Design the right-hand wall of a benchtop coater's cabinet, 40 a year. From the cabinet's centre, x runs rearward and y to the right; z is up from the bench. The outer face lies at y 356 mm.

It joins, all at y 340:
- aluminium base, z 25, and polyethylene deck, z 353: M4 threads at x -230, 10, 250
- corner panel, x -280: M4 nuts at z 82, 189, 296
- rear panel, x 354.5: M5 holes at the same heights

Outside it carries a plate of valves, 1.1 kg, on M5 screws at x 73 and 301, z 293, and a taped trim strip at z 44 to 69. A 3.2 mm gas tube passes at x 66, z 150, in a grommet for a 6 mm hole. An earth stud goes inside at x -120, z 110. Rooms are 15 to 35 °C, and it is wiped with solvent daily.

The wall meets four neighbours at right angles, so it becomes a shallow tray: 1.5 mm DC01, laser-cut, with a 25 mm flange folded up on each edge. Forty a year then need no tool of their own, and the flanges stiffen a face of 634.5 x 328 mm. The corners are notched 4 mm to keep the folds apart. Screw holes lie 16 from the outer face.

M4 screws pass 5.5 mm holes at base, deck and corner panel. The deck needs more play than that: its outermost screw is 422 from the centre, and from a workshop at 20 °C to a room at 35 °C polyethylene moves against steel by (1.8e-4 - 0.1e-4) x 422 x 15 K = 1.1 mm. The hole gives 0.75, which is 0.3 short. Before the wall is made, its three deck holes must grow to 7 mm, which gives 1.5, with 12 mm washers under the screw heads.

The rear flange has 6.4 holes for pressed-in M5 nuts, so the rear panel can be unscrewed from outside. Two more such holes hold the valve plate, and one of 6 takes the grommet. The steel is powder-coated against rust, with the earth stud's seat masked.

The part in OpenSCAD (millimetres):

```openscad
// Right panel. x is the cabinet's; y runs down from the wall's mid-height, 189 over the bench, and z inward from the outer face.

$fn = 96;

LOOSE_HOLE = 5.5;  // for M4, where folds stray and the deck grows with warmth
CLINCH_5 = 6.4;  // shank
HALF = 356;
WALL_Z0 = 25;
WALL_Z1 = 353;
WALL_H = WALL_Z1 - WALL_Z0;
WALL_MID = (WALL_Z0 + WALL_Z1) / 2;
SHEET = 1.5;
FLANGE = 25;
RELIEF = 4;
SEAM = 280;
REAR = HALF - SHEET;
SCREW_IN = 16;  // outer face to the screws in the flanges
SEAM_SCREWS = [-107, 0, 107];
SIDE_SCREWS = [-230, 10, 250];
VALVE_PLATE_AT = [187, 288];
VALVE_PLATE_SCREWS = [for (x = [-114, 114]) [x, 5]];
PILOT_HOLE_AT = [66, 150];
PILOT_HOLE_D = 6;
eps = 0.01;

// A rectangle with its two lower corners rounded.
module trough(x0, x1, y0, y1, r) {
    hull() {
        for (x = [x0 + r, x1 - r])
            translate([x, y0 + r]) circle(r);
        translate([x0, y1 - 1]) square([x1 - x0, 1]);
    }
}

// The section of a sheet with both ends folded up; the bends' inside radius is t.
module folded(x0, x1, depth, t) {
    difference() {
        trough(x0, x1, 0, depth, 2 * t);
        trough(x0 + t, x1 - t, t, depth + eps, t);
    }
}

// A hole that goes in against the z axis.
module drill(d, depth) {
    translate([0, 0, -depth - eps])
        cylinder(d = d, h = depth + 2 * eps);
}

// A sheet on z = 0 with four flanges folded up and its corners notched.
module tray(x0, x1, half, depth, t, relief) {
    rotate([90, 0, 0])
        linear_extrude(2 * (half - relief), center = true)
            folded(x0, x1, depth, t);
    translate([x0 + relief, 0, 0])
        rotate([90, 0, 90])
            linear_extrude(x1 - x0 - 2 * relief)
                folded(-half, half, depth, t);
}

// Outer face on z = 0, flanges up; holes are [x, y, d].
module side_panel(holes = []) {
    difference() {
        tray(-SEAM, REAR, WALL_H / 2, FLANGE, SHEET, RELIEF);
        for (y = SEAM_SCREWS) {
            translate([-SEAM, y, SCREW_IN]) rotate([0, -90, 0]) drill(LOOSE_HOLE, SHEET);
            translate([REAR, y, SCREW_IN]) rotate([0, 90, 0]) drill(CLINCH_5, SHEET);
        }
        for (x = SIDE_SCREWS, s = [-1, 1])
            translate([x, s * WALL_H / 2, SCREW_IN]) rotate([-90 * s, 0, 0]) drill(LOOSE_HOLE, SHEET);
        for (h = holes)
            translate([h[0], h[1], SHEET]) drill(h[2], SHEET);
    }
}

nuts = [for (p = VALVE_PLATE_SCREWS)
    [p[0] + VALVE_PLATE_AT[0], WALL_MID - p[1] - VALVE_PLATE_AT[1], CLINCH_5]];

side_panel(concat(nuts, [[PILOT_HOLE_AT[0], WALL_MID - PILOT_HOLE_AT[1], PILOT_HOLE_D]]));
```
